- Needed: 80 a year, for the box-section cross beams over a container carrier's lifting gear.
- The part is the beam's lower, stretched side. Two 10 mm webs stand on it, outer faces 240 mm apart; end plates close the beam 3,580 mm apart. The flanges' middles lie 784 mm apart.
- Greatest bending moment: 100 kN·m.
- Four falls of 22 mm hoist rope pass straight down through it on the centre line, 910 and 1,350 mm each side of the middle. They may wander 10 mm and must never touch.
- Two floodlights and a camera hang below on M10 bolts along the centre line: ±60, ±330 and ±570 mm from the middle. The inside is closed.
- Outdoors, salt air.

A moment of 100 kN·m over 784 mm puts about 130 kN of tension in this plate. I cut it from 16 mm S355 by laser, 240 × 3,580 mm, flush with the webs' outer faces.

The rope holes are 70 mm, which leaves 24 mm round a centred rope and 14 mm when it has wandered its full 10 mm. Beside a hole 170 mm of width remains, so the stress is 130,000 / (170 × 16) = 48 MPa.

The lamps and the camera are changed from below and no nut can be held inside the beam, so their six holes are tapped M10 straight into the plate. They lie on the centre line, well clear of the web welds.

The model, in FreeCAD:

```python
"""Cross beam bottom flange."""

import FreeCAD as App
import Part
from FreeCAD import Vector

SIDE_Y = 2150  # middle plane of sill, legs and wheels
SILL_W = 600
INNER_Y = SIDE_Y - SILL_W / 2
BOTH = (-1, 1)


def pair(v, about=0):
    return (about - v, about + v)


def plate(t, w, h, holes):
    """A plate about the XY plane. holes: {diameter: centres}."""
    body = Part.makeBox(w, h, t, Vector(-w / 2, -h / 2, -t / 2))
    cutters = [
        Part.makeCylinder(d / 2, t + 2, Vector(x, y, -t / 2 - 1))
        for d, centres in holes.items()
        for x, y in centres
    ]
    return body.cut(cutters)


def case_holes(length):
    """Hole positions along a case, in the lug at each end of its length."""
    return pair(length / 2 + 20)


PAD_T = 30
FRAME_SHIM = 5
CROSS_W = 240
CROSS_FLANGE = 16
CROSS_END = 25
CROSS_Y = INNER_Y - PAD_T - FRAME_SHIM - CROSS_END
SHEAVE_D = 440
FALL_Y = 1130  # middle of each lifting beam sheave
LIVE_Y = pair(SHEAVE_D / 2, FALL_Y)  # where the front and the rear ropes come down
FLOODLIGHT_L, FLOODLIGHT_Y, CAMERA_L = 200, 450, 80  # under each cross beam

tapped = [(0, y + a) for y in pair(FLOODLIGHT_Y) for a in case_holes(FLOODLIGHT_L)] + [(0, a) for a in case_holes(CAMERA_L)]

result = plate(CROSS_FLANGE, CROSS_W, 2 * CROSS_Y, {70: [(0, s * y) for s in BOTH for y in LIVE_Y], 10: tapped})
Part.show(result)
```
